The arm of a hand-posed display figure lifts sideways on a braked hinge. This is the brake's lining.

- A flat metal tongue, 8 mm thick with a round end of 15 mm radius, swings on a 10 mm bolt. One lining goes on each face and stays with the tongue.
- Each lining rubs on a stainless plate 28 mm across, centred on the bolt.
- The tongue and both linings move in a slot 10.3 mm wide.
- Springs press the stack with 1,520 N.
- The two linings together must hold at least 5.3 N m, yet let a person move the arm by hand through 65 degrees.
- It runs dry, indoors, and must not creep under constant load.
- Twelve a year, four per figure.

Fibre-filled phenolic laminate rubs dry on steel and keeps its thickness under a standing load, which a soft plastic would not. It comes as sheet, so a plain ring is cut from it with no tooling.

The slot leaves 1.15 mm beside each face of the tongue, so the lining is 1 mm thick. Its outside is 28 mm, the full width of the plate, and stays 1 mm inside the tongue's rim. The bore is 10.2 mm. A pin through bore and tongue can then centre the ring while it is bonded on.

The effective radius is 10.2 mm. At an assumed friction of 0.3, two faces hold 2 x 0.3 x 1,520 N x 10.2 mm = 9.3 N m. The friction could fall to 0.17 before the arm sinks. Pressure is 1,520 / 534 mm² = 2.8 MPa.

The part in FreeCAD (millimetres):

```python
"""Shoulder friction disc."""

import FreeCAD as App
import Part
from FreeCAD import Vector

eye = 15
bolt = 10
DISC_T = 1
EYE_PLAY = 0.1


def plain_ring(bore, outside, high):
    piece = Part.makeCylinder(outside / 2, high)
    hole = Part.makeCylinder(bore / 2, high + 2, Vector(0, 0, -1))
    return piece.cut(hole)


result = plain_ring(bolt + 2 * EYE_PLAY, 2 * eye - 2 * DISC_T, DISC_T)
Part.show(result)
```
